- Covers the front half of a mobile robot's base, from 38 to 230 mm above the floor. 300 a year.
- Datum: the floor under the robot's centre; front is −y.
- Body above: 490 wide, 470 long, corners of R140 centred at x ±98, y −92. The skirt follows it, and meets the rear cover at y = 0.
- Charging contacts, 40 × 8, at x 0, z 106 and 138, reach out to y −245 and must stand proud.
- Infrared receiver window, 18 mm, at z 168.
- Camera surround at the top edge: 122 wide at z 207, 171 at z 230.
- On the +x corner, 22 degrees forward of crosswise: 19 mm buttons at z 72 and 198, a 5 mm lamp at z 215.
- Threaded M3 seats at both sides, y −7, z 45.
- Four ABS ribs, 12 thick, hold the skirt: they are cemented inside its corners, 36 and 72 degrees forward of crosswise, from z 96 to 224, and screwed to the chassis from below.
- Takes knocks from shoes and furniture, thumb pressure, and disinfectant mist.

This is a large, thin, curved cover at 300 a year, so I vacuum-form it from ABS, with a wall of 3 mm. ABS takes knocks and can be cemented to stiffeners.

It is drawn from the front, which makes the open rear edge the widest place. The sides therefore end at 3 degrees of draft instead of running parallel, and the part lifts off its tool. Halfway up, the wall stands 4 mm outside the body's outline at the front and corners, and 5 mm at the rear edge, where the draft adds 1 mm. The front at that height lies at y −239, so the contacts still stand 6 mm proud.

The edges are trimmed after forming; the rear one stops 0.3 mm short of y = 0, half of the seam. The openings are routed: slots of 43 × 10 leave the contacts at least 1 mm along each side, and the notch leaves 0.3 mm along the edges of the camera's surround, but only 0.13 mm at its two sharp lower corners, as the notch is rounded there to R2.5. Button holes of 19.3 mm, the lamp's hole and the 3.4 mm screw holes are drilled in a jig, as they sit on curved faces.

The part in FreeCAD (millimetres):

```python
"""Front skirt."""

import math
import FreeCAD as App
import Part
from FreeCAD import Vector


def sin(degrees):
    return math.sin(math.radians(degrees))


def cos(degrees):
    return math.cos(math.radians(degrees))


WIDTH = 490
LENGTH = 470
CORNER_R, FRONT_R, FRONT_SWEEP, SIDE_SWEEP = 140, 500, 7, 8
LAND = 4  # straight between two rolled arcs
SIDE_R = (LENGTH / 2 - FRONT_R * (1 - cos(FRONT_SWEEP)) - LAND * (sin(FRONT_SWEEP) + cos(SIDE_SWEEP)) - CORNER_R * (cos(FRONT_SWEEP) - sin(SIDE_SWEEP))) / sin(SIDE_SWEEP)
CORNER_X = WIDTH / 2 - SIDE_R * (1 - cos(SIDE_SWEEP)) - LAND * sin(SIDE_SWEEP) - CORNER_R * cos(SIDE_SWEEP)
CORNER_Y = (SIDE_R - CORNER_R) * sin(SIDE_SWEEP) + LAND * cos(SIDE_SWEEP)
FLAT = CORNER_X - (FRONT_R - CORNER_R) * sin(FRONT_SWEEP) - LAND * cos(FRONT_SWEEP)
FRONT = -LENGTH / 2
WALL = 3  # of the plastic covers
DRAFT = 3  # degrees, of the formed skirt
CLEAR = {3: 3.4, 4: 4.5, 5: 5.5, 6: 6.6}  # clearance holes, ISO 273
SKIRT_LOW, SKIRT_TOP, BULGE, SEAM = 38, 230, 4, 0.6
SKIRT_MID = (SKIRT_LOW + SKIRT_TOP) / 2
SKIRT_SCREW_Y, SKIRT_SCREW_Z = -7, 45
COVER_TOP = 244
BUTTON_HOLE = 19.3
LAMP_D = 5
BUTTON_ANGLE = 22
POWER_Z = 198
RESET_Z = 72
LAMP_Z = 215
NOTCH_LOW = 210
NOTCH_LOW_HALF = 60
NOTCH_TOP_HALF = 96
NOTCH_SLOPE = (NOTCH_TOP_HALF - NOTCH_LOW_HALF) / (COVER_TOP - NOTCH_LOW)
CONTACT_ZS = (106, 138)
CONTACT_W = 40
CONTACT_T = 8
RECEIVER_Z, RECEIVER_D = 168, 18


def half_plan(inset, past, z):
    """The front half of the outline at height z. Its sides end in the draft of the forming tool, and run on past the seam."""
    heading = 0
    right = [Vector(FLAT, FRONT + inset, z)]
    for radius, sweep in (FRONT_R, FRONT_SWEEP), (CORNER_R, 90 - FRONT_SWEEP - SIDE_SWEEP), (SIDE_R, SIDE_SWEEP - DRAFT):
        r = radius - inset
        centre = right[-1] + Vector(-sin(heading), cos(heading), 0) * r
        for angle in heading + sweep / 2, heading + sweep:
            right.append(centre + Vector(sin(angle), -cos(angle), 0) * r)
        heading += sweep
        length = (past - right[-1].y) / cos(DRAFT) if radius == SIDE_R else LAND
        right.append(right[-1] + Vector(cos(heading), sin(heading), 0) * length)
    left = [Vector(-p.x, p.y, p.z) for p in right]

    edges = []
    for i in 0, 3, 6:
        edges.append(Part.Arc(right[i], right[i + 1], right[i + 2]).toShape())
        edges.append(Part.LineSegment(right[i + 2], right[i + 3]).toShape())
    edges.append(Part.LineSegment(right[-1], left[-1]).toShape())
    for i in 6, 3, 0:
        edges.append(Part.LineSegment(left[i + 3], left[i + 2]).toShape())
        edges.append(Part.Arc(left[i + 2], left[i + 1], left[i]).toShape())
    edges.append(Part.LineSegment(left[0], right[0]).toShape())
    return Part.Wire(edges)


def bulge(z):
    """How far the skirt stands outside the plan at height z."""
    return BULGE * (1 - ((z - SKIRT_MID) / (SKIRT_TOP - SKIRT_MID)) ** 2)


def barrel(inset, past, reach=120):
    """The solid of half the skirt, reach above and below its widest line."""
    heights = SKIRT_MID - reach, SKIRT_MID, SKIRT_MID + reach
    return Part.makeLoft([half_plan(inset - bulge(z), past, z) for z in heights], True)


def skirt_place(z, lift=0):
    """A place on the skirt's corner at +x, z outward."""
    slope = math.degrees(math.atan(bulge(z + 0.5) - bulge(z - 0.5)))
    corner = App.Placement(Vector(CORNER_X, -CORNER_Y, z), App.Rotation(Vector(0, 0, 1), -BUTTON_ANGLE))
    outward = App.Placement(Vector(CORNER_R + bulge(z), 0, 0), App.Rotation(Vector(0, 1, 0), 90 + slope))
    return corner * outward * App.Placement(Vector(0, 0, lift), App.Rotation())


def notch(grow, y):
    """The front view of the camera's recess at y, grown all round."""
    half = [(NOTCH_LOW_HALF + NOTCH_SLOPE * (z - NOTCH_LOW) + grow * math.hypot(1, NOTCH_SLOPE), z) for z in (NOTCH_LOW - grow, COVER_TOP + 5)]
    points = [Vector(x, y, z) for x, z in half] + [Vector(-x, y, z) for x, z in half[::-1]]
    return Part.Face(Part.makePolygon(points + points[:1]))


BEZEL_WALL, BEZEL_GAP = 3, 0.3


def make_rear_skirt():
    """The bare half skirt, before its openings are cut; the rear cover has the same shape, turned round."""
    shell = barrel(0, 20).cut(barrel(WALL, 30, 125))
    return shell.common(Part.makeBox(2 * WIDTH, LENGTH, SKIRT_TOP - SKIRT_LOW, Vector(-WIDTH, -SEAM / 2 - LENGTH, SKIRT_LOW)))


CONTACT_SLOT = (CONTACT_W + 3, CONTACT_T + 2)
SKIRT_HOLES = {POWER_Z: BUTTON_HOLE, RESET_Z: BUTTON_HOLE, LAMP_Z: LAMP_D}

part = make_rear_skirt()

recess = notch(BEZEL_WALL + BEZEL_GAP, FRONT + 20).extrude(Vector(0, -30, 0))
low_corners = [e for e in recess.Edges if e.BoundBox.YLength > 1 and e.CenterOfMass.z < NOTCH_LOW]
openings = [recess.makeFillet(2.5, low_corners)]
for z in CONTACT_ZS:
    width, height = CONTACT_SLOT
    slot = Part.makeBox(width, 30, height, Vector(-width / 2, FRONT - 10, z - height / 2))
    openings.append(slot.makeFillet(2.5, [e for e in slot.Edges if e.BoundBox.YLength > 1]))
openings.append(Part.makeCylinder(RECEIVER_D / 2, 30, Vector(0, FRONT + 20, RECEIVER_Z), Vector(0, -1, 0)))

for z, diameter in SKIRT_HOLES.items():
    hole = Part.makeCylinder(diameter / 2, 12)
    hole.Placement = skirt_place(z, -6)
    openings.append(hole)
openings.append(Part.makeCylinder(CLEAR[3] / 2, 2 * WIDTH, Vector(-WIDTH, SKIRT_SCREW_Y, SKIRT_SCREW_Z), Vector(1, 0, 0)))

for opening in openings:
    part = part.cut(opening)

result = part
Part.show(result)
```
